If the supply valve of a disinfectant pool weeps, this overflow must carry the surplus down a drain in the pool's floor; pulled out by hand, it lets the whole pool drain. Heights count from that floor: the pool works at 44 mm and rises 9 mm on ramps, an air inlet must not flood at 86 mm, and a tank hangs at 96 mm. A soft bung, 16 mm in bore and 14 mm long, sits in the floor flush with it and holds the lower end, while a PP hood with a 2 mm roof rests on the upper end, is welded to it by a spigot 8 mm deep in the bore, and serves as the handle. The maker needs 1,000 a year.

A straight tube with one cross hole is enough. It is sawn from extruded PP, 16 x 1.5 mm, which fits the bung and stands up to disinfectant. No mould is needed.

The length is 103 mm: 14 in the bung and 89 above the floor. With the hood's roof it reaches 91 mm, 5 mm under the tank.

The hood covers the open top, so the liquid enters through a 10 mm hole drilled through both walls. The hole's lower edge is the weir, 70 mm above the floor. That is 17 mm over the highest level on a ramp and 16 mm under the air inlet. Above the hole, 9 mm of whole tube remain to carry the hood.

The part in build123d (millimetres):

```python
"""Standpipe. Its lower end is z = 0, 14 below the pool's floor; the lower edge of its cross hole is the weir.
WELL_Z (the pool's floor), WEIR_Z and STANDPIPE_TOP count from a level 72 above that floor."""

from build123d import *

CUT = Mode.SUBTRACT
WELL_Z = -72
WEIR_Z = -2
STANDPIPE_TOP = 17
STANDPIPE_D = 16
STANDPIPE_WALL = 1.5
WEIR_D = 10
BUNG_L = 14


def rounds(points, d, span, plane=Plane.XY, mode=Mode.ADD, taper=0):
    """Round bosses along the plane's normal; d holds at the start of span."""
    with BuildSketch(plane.offset(span[0])) as sketch:
        with Locations(*points):
            Circle(d / 2)
    extrude(sketch.sketch, amount=span[1] - span[0], taper=taper, mode=mode)


def holes(points, d, span=(-999, 999), plane=Plane.XY, taper=0):
    rounds(points, d, span, plane, CUT, taper)


STANDPIPE_L, WEIR_HOLE_Z = STANDPIPE_TOP - WELL_Z + BUNG_L, WEIR_Z + WEIR_D / 2 - WELL_Z + BUNG_L

with BuildPart() as pipe:
    rounds([(0, 0)], STANDPIPE_D, (0, STANDPIPE_L))
    holes([(0, 0)], STANDPIPE_D - 2 * STANDPIPE_WALL)
    holes([(0, WEIR_HOLE_Z)], WEIR_D, plane=Plane.XZ)

result = pipe.part
```
